- Fixed track round a wearer's forearm; a carrier with the hand runs round it, 80° each way. The arm is laid in from one side.
- Heights from the flat rollers' lower face; angles from the middle of the ring.
- Rollers 12 mm across at ±21°, on radii of 31.69 and 49.31: flat ones at 0 to 4, vee ones (120°, 9.6 mm root) centred at 16.
- Pinion: 22 teeth, module 0.5, at radius 49.5, height 5 to 10.5. Ratio 8:1.
- A 0.8 mm magnetic tape lies inside at the pinion's height, over ±88°.
- Above, at 20: a bracket with M2.5 screws at ±28° and ±38°, a sleeve at ±92°, all on radius 40.5.
- Below: M2.5 stop screws at ±104.5°. The carrier's face is at −0.5.
- Free bore at least 72 mm.
- 4 N m of turning, 6.2 N m of tipping.
- 100 a year.

A closed ring would make the patient thread a hand through, so this one spans 216° and leaves a gap of about 70 mm. It can't be shorter: at 80° of turn the far rollers stand at 101°, and the stop screws need room beyond.

Vee and flat track are 14 mm apart, so 6.2 N m of tipping gives 6.2 / 0.014 = 440 N on each row. The vees centre the carrier along the axis, and the flat tracks only steady it. Between them are the teeth, cut as part of a 176-tooth wheel. 4 N m at 44 mm radius is 91 N on a tooth 5.5 mm wide. The tape sits behind the vee's crest, out of the arm's way, in a bore of 73 mm.

I turn it from quenched and tempered 42CrMo4 tube. Hardening an open ring would warp it. It is tapped and opened first, which lets the stresses go. Only then are teeth cut and tracks ground, so that they run true with each other.

The model, in CadQuery:

```python
"""Track ring. The flat rollers' lower face, height 0 in the brief, is at z = 60."""

import math
import cadquery as cq

PITCH = {2: 0.4, 2.5: 0.45, 3: 0.5, 4: 0.7, 5: 0.8, 8: 1.25}
MODULE = 0.5
RING_TEETH = 176
GEAR_Z = (65, 70.5)
BACKLASH = 0.06
RING_R = 40.5
RING_HALF = 108
RING_Z = (60, 80)
RING_STEM = 2.5
TRACK_HALF = 2.8
VEE_Z, VEE_HALF, VEE_ANGLE = 76, 4, 120
FOOT_SCREWS, HORN_SCREW, STOP_SCREW = (28, 38), 92, 104.5  # angles on the ring


def polar(r, angle):
    return r * math.cos(math.radians(angle)), r * math.sin(math.radians(angle))


def spur(teeth):
    """Involute teeth of 20 degrees, one of them on +x."""
    pitch = MODULE * teeth / 2
    base, root, tip = pitch * math.cos(math.radians(20)), pitch - 1.25 * MODULE, pitch + MODULE

    def roll(r):
        t = math.acos(min(base / r, 1))
        return math.degrees(math.tan(t) - t)

    def at(r, side, k):
        half = 90 / teeth - math.degrees(BACKLASH / 2 / pitch) + roll(pitch) - roll(r)
        return cq.Vector(*polar(r, k * 360 / teeth + side * half), 0)

    middle, edges = (root + tip) / 2, []
    for k in range(teeth):
        edges += [
            cq.Edge.makeThreePointArc(at(root, -1, k), at(middle, -1, k), at(tip, -1, k)),
            cq.Edge.makeLine(at(tip, -1, k), at(tip, 1, k)),
            cq.Edge.makeThreePointArc(at(tip, 1, k), at(middle, 1, k), at(root, 1, k)),
            cq.Edge.makeLine(at(root, 1, k), at(root, -1, (k + 1) % teeth)),
        ]
    return cq.Wire.assembleEdges(edges)


def tapped(d, mouth, depth, spots):
    """Blind threads: the tap drill runs on for four pitches."""
    plane = cq.Workplane("XY", origin=(0, 0, mouth)).pushPoints(spots)
    threads = plane.circle(d / 2).extrude(depth)
    drills = (
        cq.Workplane("XY", origin=(0, 0, mouth))
        .pushPoints(spots)
        .circle((d - PITCH[d]) / 2)
        .extrude(depth + math.copysign(4 * PITCH[d], depth))
    )
    return threads.union(drills)


FOOT_SPOTS, HORN_SPOTS, STOP_SPOTS = (
    [polar(RING_R, s * a) for a in angles for s in (-1, 1)]
    for angles in (FOOT_SCREWS, [HORN_SCREW], [STOP_SCREW])
)
VEE_SLOPE = math.tan(math.radians(90 - VEE_ANGLE / 2))
VEE_FOOT = (VEE_HALF - RING_STEM) / VEE_SLOPE
VEE_CREST = VEE_HALF - 0.2 * VEE_SLOPE
GEAR_TIP = MODULE * (RING_TEETH + 2) / 2
RING_FLANK = [
    (RING_STEM, RING_Z[1]),
    (RING_STEM, VEE_Z + VEE_FOOT),
    (VEE_CREST, VEE_Z + 0.2),
    (VEE_CREST, VEE_Z - 0.2),
    (RING_STEM, VEE_Z - VEE_FOOT),
    (RING_STEM, GEAR_Z[1]),
]
RING_PROFILE = (
    [(RING_R + r, z) for r, z in RING_FLANK]
    + [
        (GEAR_TIP, GEAR_Z[1]),
        (GEAR_TIP, GEAR_Z[0]),
        (RING_R + TRACK_HALF, GEAR_Z[0]),
        (RING_R + TRACK_HALF, RING_Z[0]),
        (RING_R - TRACK_HALF, RING_Z[0]),
        (RING_R - TRACK_HALF, GEAR_Z[1]),
    ]
    + [(RING_R - r, z) for r, z in RING_FLANK[::-1]]
)
RING_THREAD = 7


def make_track_ring():
    """Vee and flat track lie 14 apart, so that the two rows of rollers hold the hand against tipping."""
    ring = (
        cq.Workplane("XZ")
        .polyline(RING_PROFILE)
        .close()
        .revolve(2 * RING_HALF, (0, 0), (0, 1))
        .rotate((0, 0, 0), (0, 0, 1), -RING_HALF)
    )
    tooth_gaps = (
        cq.Workplane("XY")
        .circle(GEAR_TIP + 1)
        .newObject([spur(RING_TEETH)])
        .toPending()
        .extrude(GEAR_Z[1] - GEAR_Z[0])
        .translate((0, 0, GEAR_Z[0]))
    )
    return (
        ring.cut(tooth_gaps)
        .cut(tapped(2.5, RING_Z[1], -RING_THREAD, FOOT_SPOTS + HORN_SPOTS))
        .cut(tapped(2.5, RING_Z[0], RING_THREAD, STOP_SPOTS))
    )


result = make_track_ring()
```
